- Chassis of a pipette's metering unit; 30,000 a year. Heights are from its lower end, x forward from the axis, in mm.
- Volume screw: M8 × 0.8, at least 8 engaged. Its clip stops at 23.5, its shoulder at 33.6.
- Bottom stop: 15.7 across, enters 2.5, pushes up with 10 N. The screw adds 6 N.
- Handle: 19.7–20 tapered socket below a deck at 6, which has a 2.3 hole at x −13.4. Above, an egg-shaped room: radius 10.4 about the axis, 4.5 about x −18.
- Counter: 15.4 drums. The lowest turns on this part at 32.1, in an 11.16 recess 1.8 deep; its ticks are read in front. Pinion axle: 1.5 across, x −9.8, from 28; pinions rest at 33.
- Lock sleeve: rests at 54.85, holes at x −14.8, y ±3.25. Passes on 150 N mm.
- Ejector rod: 3 across, x −18.5; its spring rests at 27.5.

One part has to line up the screw, counter and lock, so I mould them a common chassis. Glass-filled PBT is stiff and takes up little water, which keeps the thread true.

- **Metering thread:** 10.1 mm long, so 8.1 mm stays engaged with the screw right down. It is tapped after moulding, which keeps shrinkage out of its pitch. The mould is fed through this hole, and drilling removes the gate.
- **Tube:** the bore narrows from 16 to 15.5 mm to release its core. The wall is 1.8 mm at the lower end.
- **Plate:** 2 mm thick, about 0.1 mm smaller all round than the egg-shaped room, so it cannot turn.
- **Foot:** reaches down to the deck and takes a screw from below, against the 16 N upward push.
- **Spigot:** 11 mm across and 1.5 mm high, for the lowest wheel.
- **Posts:** two behind take the sleeve's screws. Two on the flanks steady it, 0.7 mm clear of the drums.
- **Pointer:** stands 0.35 mm off the ticks.

The part in build123d (millimetres):

```python
"""Inner cylinder. The metering unit's chassis, drawn with its lower end at z = 16.5. It is the metering nut, carries the counter, and has four posts for the lock sleeve. One screw holds its foot on the handle's deck."""

import math
from build123d import *

DRAFT = math.tan(math.radians(0.6))
LEAD = 0.8
TOP_STOP = 21
NOSE_R = 12
BACK_R = 6
BACK_X = -18
WALL = 2
WINDOW_Z = 49
SEAT_Z = 16.5
DECK_Z = 22.5
FIXING_L = 8
PILOT_D = 1.6
FOOT_X = -13.4
POST_X = -14.8
POST_Y = 3.25
CYLINDER_D, CYLINDER_BORE, BOSS_D, BOSS_H, SPIGOT_D, SPIGOT_H, PLATE_T = 19.6, 16, 13, 6.6, 11, 1.5, 2
STOP_FLANGE = 2
STOP_DROP = 4.5
STOP_H = 9
PULL_T = 2
PULL_GAP = 0.8
CIRCLIP_T = 0.8
CIRCLIP_Z = 0.6
THREAD_D = 8
STOP_Z = SEAT_Z - STOP_FLANGE
HOLDER_Z = STOP_Z - STOP_DROP
ZERO_Z = HOLDER_Z + STOP_H
CEILING_Z = ZERO_Z + TOP_STOP * LEAD + PULL_T + PULL_GAP + CIRCLIP_Z + CIRCLIP_T
PLATE_Z = CEILING_Z + WALL
WHEEL_Z = PLATE_Z + BOSS_H
NUT_TOP = WHEEL_Z + SPIGOT_H
MODULE = 0.7
WHEEL_TEETH = 20
PINION_TEETH = 8
DRUM_R = 7.7
DRUM_Z = 1.3
WHEEL_H = 7.5
LEVEL_GAP = 0.4
END_FLOAT = 0.25
AXLE_D = 1.5
AXLE_Z = PLATE_Z + 2.5
AXLE_X = -MODULE * (WHEEL_TEETH + PINION_TEETH) / 2
PINION_Z = DRUM_Z - LEVEL_GAP
SLEEVE_Z = WHEEL_Z + 3 * WHEEL_H + END_FLOAT
PUSHROD_X = -18.5
PUSHROD_D = 3
BASE = (Align.CENTER, Align.CENTER, Align.MIN)


def half_section(*points):
    """The face through (radius, z) points, to be revolved."""
    return Face(Wire.make_polygon([(r, 0, z) for r, z in points]))


def polar(r, degrees):
    return r * math.cos(math.radians(degrees)), r * math.sin(math.radians(degrees))


def egg(z, nose, back):
    """The handle's outline at z: a round nose and a round back, joined by flat flanks."""
    flank = 90 + math.degrees(math.asin((nose - back) / -BACK_X))
    (nx, ny), (bx, by) = polar(nose, flank), polar(back, flank)
    with BuildSketch(Plane.XY.offset(z)) as outline:
        with BuildLine():
            ThreePointArc((nx, -ny), (nose, 0), (nx, ny))
            Line((nx, ny), (BACK_X + bx, by))
            ThreePointArc((BACK_X + bx, by), (BACK_X - back, 0), (BACK_X + bx, -by))
            Line((BACK_X + bx, -by), (nx, -ny))
        make_face()
    return outline.sketch.face()


def lining(z, play=0):
    return egg(z, lining_r(z) - play, BACK_R - WALL + 0.1 + DRAFT * z - play)


def lining_r(z):
    return NOSE_R - WALL + DRAFT * z


r, bore, top = CYLINDER_D / 2, CYLINDER_BORE / 2, PLATE_Z + PLATE_T
with BuildPart() as cylinder:
    loft([lining(PLATE_Z, 0.13), lining(top, 0.1)])
    revolve(half_section((0, SEAT_Z), (r - 0.3, SEAT_Z), (r, SEAT_Z + 0.5), (r + 0.35, PLATE_Z), (BOSS_D / 2, top), (BOSS_D / 2 - 0.05, WHEEL_Z), (SPIGOT_D / 2, WHEEL_Z),
                         (SPIGOT_D / 2, NUT_TOP - 0.3), (SPIGOT_D / 2 - 0.3, NUT_TOP), (0, NUT_TOP)), Axis.Z)
    with BuildSketch(Plane.XY.offset(DECK_Z)):  # foot, tied to the tube by a rib
        with Locations((FOOT_X, 0)):
            Circle(2.05)
            Rectangle(4.5, 1.2, align=(Align.MIN, Align.CENTER))
    extrude(amount=PLATE_Z - DECK_Z, taper=-0.6)
    with BuildPart():  # posts on the flanks
        revolve(half_section((8.4, top), (10.25, top), (10, SLEEVE_Z), (8.65, SLEEVE_Z)), Axis.Z)
        with BuildSketch(Plane.XZ):
            Polygon((-3.5, top), (3.5, top), (3, SLEEVE_Z), (-3, SLEEVE_Z), align=None)
        extrude(amount=NOSE_R, both=True, mode=Mode.INTERSECT)
    with Locations((POST_X, POST_Y, top), (POST_X, -POST_Y, top)):
        Cone(2.3, 2.04, SLEEVE_Z - top, align=BASE)
    with Locations((AXLE_X, 0, top)):
        Cone(1.9, 1.6, WHEEL_Z + PINION_Z - top, align=BASE)
    with BuildSketch(Plane.YZ.offset(DRUM_R + 0.35)):  # pointer for the ticks
        Polygon((-0.9, top), (0.9, top), (0.6, WINDOW_Z), (0.15, WINDOW_Z + 0.6), (-0.15, WINDOW_Z + 0.6), (-0.6, WINDOW_Z), align=None)
    extrude(amount=1.2)
    revolve(half_section((0, SEAT_Z), (bore + 0.3, SEAT_Z), (bore, SEAT_Z + 0.3), (bore - 0.26, CEILING_Z), (THREAD_D / 2, CEILING_Z), (THREAD_D / 2, NUT_TOP), (0, NUT_TOP)),
            Axis.Z, mode=Mode.SUBTRACT)
    pilot = FIXING_L - 1
    with Locations((FOOT_X, 0, DECK_Z), (POST_X, POST_Y, SLEEVE_Z - pilot), (POST_X, -POST_Y, SLEEVE_Z - pilot)):
        Cylinder(PILOT_D / 2, pilot, align=BASE, mode=Mode.SUBTRACT)
    with Locations((AXLE_X, 0, AXLE_Z)):
        Cylinder(AXLE_D / 2 + 0.04, BOSS_H, align=BASE, mode=Mode.SUBTRACT)
    with Locations((PUSHROD_X, 0, PLATE_Z)):
        Cylinder(PUSHROD_D / 2 + 0.2, PLATE_T, align=BASE, mode=Mode.SUBTRACT)

result = cylinder.part
```
